The foot of a welding robot carries its turning upper part and houses its cables; 500 are needed a year. From the floor face on the swivel axis, x forward and z up, it mates with four M16 floor bolts on a 260 mm square, with two 12 mm floor dowels at x = 135, y = ±98, and with a reducer at z = 128. The reducer has a 160 mm hub, eight M12 threads on a 124 mm circle, a 6 mm dowel at x = 62 and a grease outlet at y = 62. Its case turns with the turret, 184 mm across above z = 132 and 222 mm above z = 142, screw heads included. A cable tube with a 70 mm flange seats at z = 123.5. The turret turns above z = 172, and its stop dog above 147. A connector plate closes the back at x = −250, and a stop pin with a foot 22 mm across and 30 long stands at x = −166, y = 0, its collar at z = 128. Two clamped cables loop under the reducer in a space about 240 mm wide and 90 high. A tray 276 mm across and 5 thick shuts it from below, against a seat at z = 10, and a battery lid covers a hatch in the connector box's top at z = 128. Peak loads in an emergency stop are 1225 N m of twist and about 2300 N m of tipping, indoors among grit. A crash into the stop pin puts up to 23 kN on it at z = 157, where it yields; that is 23 × 0.166 = 3.8 kN m of twist on the foot.

Tipping across a diagonal puts at most 2300 / 0.368 = 6.3 kN on one floor bolt, and 4 × 2300 / (8 × 0.124) = 9.3 kN on the hardest-worked reducer screw. A crash into the stop pushes each floor bolt's corner sideways with 3800 / (4 × 0.184) = 5.2 kN; a fully tightened M16 of class 8.8 clamps with about 80 kN and holds some 12 kN by friction. Nothing has to lift this piece, so I use ductile cast iron, which is stiff and takes threads well.

It is sand cast foot down. One core makes the cable room and its tunnel to the connector opening. The drum wall is about 7 mm, and the deck is milled to 14 mm where the M12 screws pass up from below. The reducer and tube seats are bored from above in one stack, so they share the swivel axis.

The stop pin's hole runs right through 30 mm of solid metal, so a bent pin can be pushed out. The pin yields at 23 kN, 44 mm above the middle of its foot, and the hole's mouth then bears 23000 / (22 × 30) + 6 × 23000 × 44 / (22 × 30²) = 340 MPa. The iron beside the hole is pulled about as hard, and the usual grey irons break at 200 to 250. So the foot is cast in ductile iron EN-GJS-500-7, which breaks at 500 and gives a little first. A post hangs from the deck for the cable clamp and is reached through the connector opening. Four holes in the deck drain it and also locate the casting in its fixture. The grease drain enters sideways under the reducer.

The part in CadQuery (millimetres):

```python
"""Base."""

import math
import cadquery as cq

FRONT, LEFT, UP = cq.Vector(1, 0, 0), cq.Vector(0, 1, 0), cq.Vector(0, 0, 1)
BACK = -FRONT
DOWN = -UP

DRAFT = 1.5
STOCK = 3  # on cast faces that are machined
LEAD = 0.5  # lead-in of seats and spigots
CORD_GAP = 1.5
PITCH = {3: 0.5, 4: 0.7, 5: 0.8, 6: 1, 8: 1.25, 10: 1.5, 12: 1.75, 16: 2}
CLEAR = {3: 3.4, 4: 4.5, 5: 5.5, 6: 6.6, 8: 9, 10: 11, 12: 13.5, 16: 18}
DOWEL_D, DOWEL_L = 6, 14
PLUG_D, PLUG_PITCH, PLUG_L = 10, 1, 8  # DIN 906 grease plugs
HUB_D, HUB_SCREW = 160, 12  # of the swivel's reducer
TUBE_FLANGE = 70  # of the guard tube
FOOT, FOOT_H, ANCHOR_SQUARE = 300, 20, 260
DRUM_R, DRUM_H, DRUM_WALL = 148, 169, 7
DECK_Z = (114, 128)
BOX_X, BOX_HALF, BOX_H = -250, 100, 128  # connector box
SWIVEL_STOP_R = 166
STOP_FOOT = (22, 30)
TRAY_D, TRAY_Z = 276, (5, 10)
POST_X = (-95, -79)  # hangs from the deck; its clamp and earth screw are reached through the connector opening
SWIVEL_DRAIN_AT = (0, 146, sum(DECK_Z) / 2)  # under the reducer, so that new grease has to pass through it


def polar(r, angle):
    return r * math.cos(math.radians(angle)), r * math.sin(math.radians(angle))


def ring(d, count, first=0):
    return [polar(d / 2, first + 360 * k / count) for k in range(count)]


def oblong(u0, u1, v0, v1, r):
    return [(u0, v0, r), (u1, v0, r), (u1, v1, r), (u0, v1, r)]


def rounded(corners, plane="XY", offset=0):
    """A polygon of corners (u, v[, radius])."""
    points = [cq.Vector(c[0], c[1]) for c in corners]
    outline = cq.Workplane(plane).workplane(offset=offset)
    for k, corner in enumerate(corners):
        here, r = points[k], corner[2] if len(corner) > 2 else 0
        a = (points[k - 1] - here).normalized()
        b = (points[(k + 1) % len(points)] - here).normalized()
        half = a.getAngle(b) / 2
        back = r / math.tan(half)
        start, end = here + a * back, here + b * back
        outline = outline.lineTo(start.x, start.y) if k else outline.moveTo(start.x, start.y)
        if r:
            middle = here + (a + b).normalized() * (r / math.sin(half) - r)
            outline = outline.threePointArc((middle.x, middle.y), (end.x, end.y))
    return outline.close()


def turned(profile):
    """Revolves corners (radius, z[, fillet]) about z."""
    return rounded(profile, "XZ").revolve(360, (0, 0, 0), (0, 1, 0))


def drafted(corners, z, height, edge=0):
    """A pattern's block: it tapers upward from z to an end with rounded edges."""
    block = rounded(corners, "XY", z).extrude(height, taper=DRAFT)
    return block.faces(">Z").edges().fillet(edge) if edge else block


def holes(out, points, kind, d, depth, sink=None, fine=None):
    """Like holes: "clear", "tap" or "ream". sink is a counterbore (diameter, height) above the points."""
    profile = [(0, sink[1]), (sink[0] / 2, sink[1]), (sink[0] / 2, 0)] if sink else [(0, 0)]
    profile += [(d / 2, 0), (d / 2, -depth)]
    core, end = d, depth
    if kind == "tap":
        pitch = fine or PITCH[d]
        core, end = round(d - pitch + 0.01, 1), depth + 3 * pitch
    elif kind == "ream":
        core, end = d - 0.2, depth + 0.5
    if kind != "clear":
        profile += [(core / 2, -depth), (core / 2, -end)]
    drill = turned(profile + [(0, -end - 0.3 * core)]).val()
    across = LEFT if abs(out.x) > 0.5 else FRONT
    return cq.Compound.makeCompound([drill.moved(cq.Location(cq.Plane(p, across, out))) for p in points])


# outside
top = DRUM_H + STOCK
base = turned([(0, -STOCK), (DRUM_R, -STOCK), (DRUM_R - 3.5, top), (0, top)])
base = base.union(drafted(oblong(BOX_X - 5, -60, -BOX_HALF, BOX_HALF, 8), -STOCK, BOX_H + STOCK + 2, 4))
# where the connector box meets the drum
base = base.edges(cq.selectors.BoxSelector((-147, -110, 1), (-100, 110, 140))).fillet(3)
base = base.union(drafted(oblong(-FOOT / 2, FOOT / 2, -FOOT / 2, FOOT / 2, 12), -STOCK, FOOT_H + STOCK, 2))

# The reducer's well, and the cable room under the deck with its tunnel to the panel.
r = DRUM_R - DRUM_WALL
well = turned([(0, 133), (98, 133), (104, 127), (r - 4.5, 127, 6), (r - 3, 180), (0, 180)])
well = well.cut(drafted(oblong(-11, 11, 90, 150, 4), 120, 12, 3))  # rib round the drain

ledge = [(r, TRAY_Z[1] - STOCK), (126, TRAY_Z[1] - STOCK), (126, 14, 6), (r - 1, 46, 30)]  # sloped, so that the loop can't lodge on it
tunnel = [(-238, 7, 5), (-80, 7, 5), (-80, 98, 5), (-184, 98, 5), (-188, 116, 4), (-238, 116, 5)]
room = (
    turned([(0, -10), (r, -10), *ledge, (r - 3, 117, 8), (116, 117), (110, DECK_Z[0] - 2), (0, DECK_Z[0] - 2)])
    .union(rounded(tunnel, "XZ").extrude(BOX_HALF - 10, both=True))
    .union(rounded(oblong(-78, 78, 19, 107, 8), "YZ", -230).extrude(-35))
    .union(rounded(oblong(-236, -194, -76, 76, 8), "XY", 110).extrude(30))
    .cut(rounded(oblong(-192, -170, -22, 22, 6), "XY", BOX_H - STOP_FOOT[1]).extrude(24))  # boss round the stop pin
    .cut(rounded(oblong(*POST_X, -13, 13, 3), "XY", 19).extrude(100))
    .cut(rounded(oblong(-11, 11, 110, 125, 4), "XZ", -80).extrude(-70))
)
base = base.cut(well).cut(room)

# floor face, tray seat and deck underside
base = base.cut(rounded(oblong(-275, 170, -170, 170, 20)).extrude(-6))
base = base.cut(cq.Workplane("XY", origin=(0, 0, -1)).circle(TRAY_D / 2 + 1).extrude(TRAY_Z[1] + 1))
base = base.cut(cq.Workplane("XY", origin=(0, 0, DECK_Z[0])).circle(75).extrude(-6))

# drum rim and carrier seat
base = base.cut(cq.Workplane("XY", origin=(0, 0, DRUM_H)).circle(155).extrude(6))
hub_z, tube_z = DECK_Z[1] + 3, DECK_Z[1]
base = base.cut(turned([
    (0, hub_z + 6), (95, hub_z + 6), (95, hub_z),
    (HUB_D / 2 + LEAD, hub_z), (HUB_D / 2, hub_z - LEAD), (HUB_D / 2, tube_z),
    (TUBE_FLANGE / 2 + LEAD, tube_z), (TUBE_FLANGE / 2, tube_z - LEAD), (TUBE_FLANGE / 2, hub_z - 6 - CORD_GAP),
    (30, hub_z - 6 - CORD_GAP), (30, hub_z - 21), (0, hub_z - 21),
]))

# hatch face, zero notch and panel face
base = base.cut(rounded(oblong(-270, -149, -115, 115, 10), "XY", BOX_H).extrude(6))
base = base.cut(rounded(oblong(120, 170, -10, 10, 9.6), "XY", DRUM_H - 11).extrude(12))  # takes the key of the swivel axis's zero gauge, whose pin passes the turret's dog
base = base.cut(rounded(oblong(-120, 120, -20, 150, 10), "YZ", BOX_X).extrude(-6))

drills = [
    # carrier screws
    holes(DOWN, [(x, y, DECK_Z[0]) for x, y in ring(124, 8, 22.5)], "clear", CLEAR[HUB_SCREW], DECK_Z[1] - DECK_Z[0] + 1),
    # floor dowels
    holes(DOWN, [(135, y, 0) for y in (-98, 98)], "ream", 12, 12),
    # tray threads
    holes(DOWN, [(*polar(133, a), TRAY_Z[1]) for a in (-128, -45, 45, 128)], "tap", 4, 12),
    # anchor holes
    holes(UP, [(x * ANCHOR_SQUARE / 2, y * ANCHOR_SQUARE / 2, FOOT_H - 1.5) for x in (-1, 1) for y in (-1, 1)],
          "clear", CLEAR[16], FOOT_H, (32, 8)),
    # carrier dowel
    holes(UP, [(62, 0, DECK_Z[1])], "ream", DOWEL_D, DOWEL_L / 2),
    # the way through the carrier, by which old grease leaves
    holes(UP, [(0, 62, DECK_Z[1])], "clear", 6.6, 7),
    # hatch threads
    holes(UP, [(x, y, BOX_H) for x in (-234, -198) for y in (-84, 84)], "tap", 4, 9),
    # stop pin hole: through, so that a bent pin can be pushed out
    holes(UP, [(-SWIVEL_STOP_R, 0, BOX_H)], "ream", STOP_FOOT[0], STOP_FOOT[1] + 3),
    # panel threads
    holes(BACK, [(BOX_X, y, z) for y in (-86, 25, 86) for z in (13, 113)], "tap", 5, 10),
    # clamp threads
    holes(BACK, [(POST_X[0], 0, 50 + z) for z in (-23.5, 23.5)], "tap", 6, 18),
    # earth thread
    holes(BACK, [(POST_X[0] + 1.5, 0, 89)], "tap", 5, 9, (16, 4)),
    # drains, also the fixture's holes
    holes(UP, [(x, y, DECK_Z[1]) for x, y in ring(238, 4, 45)], "clear", CLEAR[6], 14),
    # grease port
    holes(LEFT, [SWIVEL_DRAIN_AT], "tap", PLUG_D, PLUG_L + 2, fine=PLUG_PITCH),
    holes(LEFT, [SWIVEL_DRAIN_AT], "clear", 7.5, 85),
]
for drill in drills:
    base = base.cut(drill)

result = base
```
